- The drone stands on four of these, one on each end of its two landing skids.
- Skid: level carbon tube, 16 mm outside, with a plain cut end and no hole for a fastener.
- Clamps along the skid reach 11.2 mm below the tube's axis and must stay off flat ground while the drone stands.
- Load: 21 N each at rest. In a hard landing on flat ground the skid bends until the clamps touch down too, so a cap takes about 200 N at most.
- Must stay on when the skid is dragged through grass, yet come off by hand for replacement.
- Sun, wet ground, grit. 400 a year.

The cap has to grip, cushion and lift the skid, all without a fastener. EPDM stands sun and water. It is moulded, since one simple tool gives a soft closed cap.

- The bore is 15 mm on a 16 mm tube, so the rubber's own stretch holds it over 27 mm of length. The mouth opens to 17 mm to start it.
- The widest band is 26 mm across and 13 mm long. It carries the skid's axis 13 mm up, which keeps the clamps 1.8 mm off the ground before the skid bends, and leaves 5 mm of rubber under the tube.
- The end is 7 mm thick, so the tube's cut edge doesn't punch through.
- Both ends taper away from the band. The mould parts there, and the cap slips through grass.

CAD program (FreeCAD, mm):

```python
"""Skid cap."""

import FreeCAD as App
import Part
from FreeCAD import Vector

LEG_D = 16
CAP_D, CAP_L, CAP_DEPTH, CAP_GRIP = 26, 34, 27, 1
CAP_STEPS = [(21, 0), (22, 8), (CAP_D, 10), (CAP_D, 23), (22, 24), (21, 32), (17, CAP_L)]  # diameter, from the mouth


def half_section(points):
    """The face of a turned piece, from (diameter, z) corners."""
    corners = [Vector(d / 2, 0, z) for d, z in points]
    return Part.Face(Part.makePolygon(corners + corners[:1]))


cap = half_section([*CAP_STEPS, (0, CAP_L), (0, CAP_DEPTH), (LEG_D - CAP_GRIP, CAP_DEPTH), (LEG_D - CAP_GRIP, 1), (LEG_D + 1, 0)]).revolve(Vector(0, 0, 0), Vector(0, 0, 1), 360)

result = cap
Part.show(result)
```
